Needed: the flexible wall of a bee smoker's bellows, 30,000 a year.

- Two wooden boards, 178 mm long, 112 mm wide and 8 mm thick, stand in a wedge 19° apart. Over their outer faces the wedge is 32 mm wide at the narrow end and 91 mm at the wide end. Their ends lie flush in two parallel planes 175.6 mm apart.
- A hinge strip, 1 mm thick, already lies across the narrow end, outside the boards. The wall covers it and may be glued to it.
- The wall closes all four sides airtight. It is glued to the boards' edges, and then held by a metal edging with staples.
- At each squeeze it folds inward as the wide end closes by 59 mm. When let go, a spring opens the boards with about 7 N at the wide end, and the wall is what stops them.
- It must stand stray sparks, rain and the warmth of a can 32 mm away.

It must fold thousands of times and not melt where a spark lands. A spark can melt through coated cloth or plastic film, so I take leather, 1 mm thick: soft enough to fold between the boards and thick enough to hold a staple.

One piece goes once round all four sides, about 580 mm long. Its two ends meet in the middle of the narrow end, over the hinge strip, which backs and seals the joint. The wide end and the long sides, where the leather moves most, then have no seam.

Laid flat, the pattern widens from 32 mm at its ends to 91 mm across the middle. It reaches the boards' outer faces, so the whole 8 mm edge is there for glue and staples. A steel-rule die cuts it in one stroke. At rest it is taut across the wide end, and 7 N over 112 mm of width hardly loads it.

CAD program (OpenSCAD, mm):

```openscad
// Skin.

$fn = 96;

BOARD_L = 178;
BOARD_W = 112;
OPEN = 19;  // the angle at rest
FOLD_W = 32;  // the width over both boards at the bottom
BEVEL = OPEN / 2;  // the boards' ends lie in the flat top and bottom of the skin
SKIN = 1;
WEDGE_H = BOARD_L * cos(BEVEL);

// A rounded profile whose sides lie the given distance outside the skin's inner faces.
module skin_profile(distance) {
    offset(r = SKIN + distance)
        translate([-BOARD_W / 2 + SKIN, 0])
            square([BOARD_W - 2 * SKIN, WEDGE_H - SKIN]);
}

// Half the width over the boards' outer faces at height z.
function half_width(z) = FOLD_W / 2 + z * tan(BEVEL);

// Round the boards' edges; the two ends meet under the hinge strip, which seals them.
module skin() {
    rotate([90, 0, 90])
        linear_extrude(BOARD_L, center = true)
            difference() {
                skin_profile(SKIN);
                skin_profile(0);
                // slit
                translate([0, -1.5 * SKIN])
                    square([SKIN / 5, 2 * SKIN], center = true);
            }
}

// the space between the boards' outer faces
low = -FOLD_W / 2;
high = BOARD_L;

module wedge() {
    rotate([90, 0, 0])
        linear_extrude(2 * BOARD_W, center = true)
            polygon([
                [-half_width(low), low],
                [half_width(low), low],
                [half_width(high), high],
                [-half_width(high), high],
            ]);
}

intersection() {
    skin();
    wedge();
}
```
